The inverted-V tail of a survey drone needs a crown that joins its two panels. They rise toward each other at 34.5° and end 97 mm either side of the middle, with a symmetric section of 195 mm chord, 11.5% thick.

From the leading edge, each panel's end presents a 10 mm carbon spar at 58 mm, standing out 23 mm; a tongue at 116 mm, 14 long, 10 wide and 6 mm thick, with an M3 insert 8.5 mm from the joint; and the end of a 2 mm hinge wire at 136 mm, standing out 6 mm, which must not work its way out. The panels have to come off for service, with access from below. Air load on the crown is about 13 N at 80 km/h. It must allow for nylon panels shrinking along their carbon spars down to −20 °C. Forty a year are wanted.

A sharp ridge would put a corner in the load path between the panels, so the section runs round an arc of 128 mm radius, with 30 mm of straight at each end for the joints. The crown is one hollow PA12 sintering with a 1.3 mm skin, printed with the chord upright and painted.

Each spar slides in a 10.4 mm bore, 27 mm deep. That leaves 4 mm beyond its end, so a shrinking panel doesn't push the carbon against the floor.

The tongues enter close pockets, and one M3 screw from below holds each. Its head bears on a flanged steel bush, bonded into an oversize seat with the joint shut, so the nylon isn't squeezed and the holes line up despite the scatter of the prints.

Blind 4 mm holes cap the hinge wires with 2 mm of float. An 11 mm hole in each end wall lets the powder out.

CAD program (build123d, mm):

```python
"""Tail apex, drawn where it stands on the aircraft: x runs to the left from the middle, y aft, z up from the booms' axes.

The leading edge lies at y = 746.
"""

import math
from build123d import *

TAIL_SKIN = 1.3
END_RIB = 2
PLAY = 0.2
SLIDE = 0.4
MOUTH = 0.8
END_FLOAT = 4  # room at each sliding end of a spar, for the nylon to shrink from 20 to -20 C and for the scatter of the prints
EDGE_T = 1
LOCKS = {4: ((22, 16, 10), 13, 8, 8.5), 3: ((14, 10, 6), 8.5, 5, 6)}  # by thread: tongue; the screw's place, its seat, its hole's depth
LOCK_BUSH = {4: (6, 3, 9), 3: (5, 2, 9)}  # body, its length, flange: the screw draws this steel bush onto its insert, and no nylon is clamped
BUSH_FLOAT = 1  # a seat is so much wider than its bush, which is bonded in filled epoxy where its waxed screw or dowel puts it
BOOM_X = 435
TAIL_LE, TAIL_CHORD, TAIL_THICK, TAIL_SLOPE, APEX_R = 746, 195, 11.5, 34.5, 128
TAIL_RUN = (BOOM_X - APEX_R * math.sin(math.radians(TAIL_SLOPE))) / math.cos(math.radians(TAIL_SLOPE))
TAIL_JOINT, TAIL_LOCK_Y = 410, 116  # each panel is screwed to the apex; set by the printer's room
TAIL_SPAR_D = 10
TAIL_SPAR_L = 415
TAIL_SPAR_AT = (18, 58)
RUDDER_AT = (72, 136)
WIRE_D = 2
EYE_X = (26, 185)
WIRE_FLOAT = 2
CUT = Mode.SUBTRACT


def block(x, y, z, at=Location()):
    """A box between two values on each axis."""
    (x0, x1), (y0, y1), (z0, z1) = sorted(x), sorted(y), sorted(z)
    return Solid.make_box(x1 - x0, y1 - y0, z1 - z0, Plane((x0, y0, z0))).moved(at)


def bar(start, way, d, length, at=Location()):
    """A round bar from a point along a direction."""
    return Solid.make_cylinder(d / 2, length, Plane(start, z_dir=way)).moved(at)


def place(at, point):
    """A point of a local frame, in the frame that this stands in."""
    return (at * Pos(point)).position


def half_thickness(s, chord, thick):
    """NACA four-digit thickness at the share s of the chord, with a blunt trailing edge."""
    edge = min(EDGE_T, chord / 20)
    return thick / 20 * chord * (0.2969 * s ** 0.5 - 0.126 * s - 0.3516 * s ** 2 + 0.2843 * s ** 3 - 0.1036 * s ** 4) + edge / 2 * s


def mean_line(s, chord, camber):
    return camber / 100 * chord * (s * (0.8 - s) / 0.16 if s < 0.4 else (0.2 + 0.8 * s - s * s) / 0.36)


def foil_points(plane, chord, thick, camber, wall=0):
    """An aerofoil with its nose at the plane's origin, by the place round it; with a wall, the room inside it."""
    first, last = 1.5 * wall / chord, 1
    while wall and half_thickness(last, chord, thick) < wall + 0.6:
        last -= 0.0005
    points = {}
    for k in range(-9, 10):
        s = first + (last - first) * (k / 9) ** 2
        half = half_thickness(s, chord, thick)
        rise = (half_thickness(s + 0.001, chord, thick) - half) / (0.001 * chord)
        height = mean_line(s, chord, camber) + math.copysign(half - wall * math.hypot(1, rise), k) * bool(k)
        points[k / 9 * math.sqrt(last)] = plane.from_local_coords((chord * s, height))
    return points


def foil_wire(points):
    return Wire([Edge.make_spline(points, parameters=list(range(len(points)))), Edge.make_line(points[-1], points[0])])


def foil(*sizes):
    return foil_wire(list(foil_points(*sizes).values()))


def tail_section(s, wall=0):
    return Face(foil(Plane((s, 0, 0), (0, 1, 0), (1, 0, 0)), TAIL_CHORD, TAIL_THICK, 0, wall))


def tail_body(s0, s1, wall=0):
    return Solid.extrude(tail_section(s0, wall), (s1 - s0, 0, 0)).moved(TAIL)


TAIL = Pos(BOOM_X, TAIL_LE, 0) * Rot(0, 180 + TAIL_SLOPE, 0)
APEX_AXIS = Axis((0, 0, place(TAIL, (TAIL_RUN, 0, APEX_R)).Z), (0, 1, 0))
RUDDER = TAIL * Pos(*RUDDER_AT, 0)
RUDDER_WIRE = (EYE_X[0] - 8, 326)
APEX_LOCK = TAIL * Pos(TAIL_JOINT, TAIL_LOCK_Y, 0) * Rot(0, 0, 180)


def socket(start, way, d, length):
    """The bore in which a pin or tube of diameter d slides, with its lead-in."""
    r = (d + SLIDE) / 2
    return [bar(start, way, 2 * r, length), Solid.make_cone(r + MOUTH, r - 0.5, MOUTH + 0.5, Plane(start, z_dir=way))]


def bilateral(*solids):
    return [*solids, *(s.mirror(Plane.YZ) for s in solids)]


def lock_bush_at(lock, size):
    _, inset, seat, _ = LOCKS[size]
    return lock * Pos(-inset, 0, seat)


def bush_well(seat, size):
    """The hole of a flanged bush under the plane z = 0, and the well for its flange and its screw's head."""
    body, length, flange = LOCK_BUSH[size]
    return [bar((0, 0, 1), (0, 0, -1), body + BUSH_FLOAT, length + 2, seat), bar((0, 0, 0), (0, 0, 1), flange + BUSH_FLOAT + PLAY, 45, seat)]


def lock_boss(lock, size, under=30):
    length, width, _ = LOCKS[size][0]
    return block((-length - 2.5, 5), (-width / 2 - 2.5, width / 2 + 2.5), (-under, 30), lock)


def lock_pocket(lock, size):
    """The bush in the pocket's roof is bonded while the joint is pushed shut, so that its screw pins the tongue there."""
    length, width, thick = LOCKS[size][0]
    return [block((-length - 0.5, 2), (-width / 2 - 0.3, width / 2 + 0.3), (-thick / 2 - 0.5, thick / 2), lock),
            *bush_well(lock_bush_at(lock, size), size)]


def wire_cap(hinge, wire):
    """The boss and the blind hole that keep a hinge wire in."""
    end = sum(wire) + WIRE_FLOAT
    return block((end - 14, end + 2), (-4, 4), (-20, 20), hinge), bar((end, 0, 0), (-1, 0, 0), WIRE_D + 2, 14, hinge)


def tail_spar_boss(s0, s1):
    return block((s0, s1), (TAIL_SPAR_AT[1] - TAIL_SPAR_D / 2 - 2, TAIL_SPAR_AT[1] + TAIL_SPAR_D / 2 + 2), (-20, 20), TAIL)


TAIL_VENT_Y = (26, 88)
TAIL_VENT_D = 11

def arch(start, wall):
    crown = Solid.revolve(tail_section(TAIL_RUN, wall).moved(TAIL), -2 * TAIL_SLOPE, APEX_AXIS)
    return [crown, *bilateral(tail_body(start, TAIL_RUN, wall))]

cap, cap_hole = wire_cap(RUDDER, RUDDER_WIRE)
spar = socket((TAIL_JOINT, TAIL_SPAR_AT[1], 0), (1, 0, 0), TAIL_SPAR_D, TAIL_SPAR_AT[0] + TAIL_SPAR_L + END_FLOAT - TAIL_JOINT)
with BuildPart() as room:
    add(arch(TAIL_JOINT + END_RIB, TAIL_SKIN))
    add(bilateral(tail_spar_boss(TAIL_JOINT, TAIL_RUN - 0.5), lock_boss(APEX_LOCK, 3), cap), mode=CUT)
with BuildPart() as p:
    add(arch(TAIL_JOINT, 0))
    add(room.part, mode=CUT)
    add(bilateral(*(cut.moved(TAIL) for cut in spar), *lock_pocket(APEX_LOCK, 3), cap_hole,
                  bar((TAIL_JOINT - 1, TAIL_VENT_Y[1], 0), (1, 0, 0), TAIL_VENT_D, 5, TAIL)), mode=CUT)

result = p.part
```
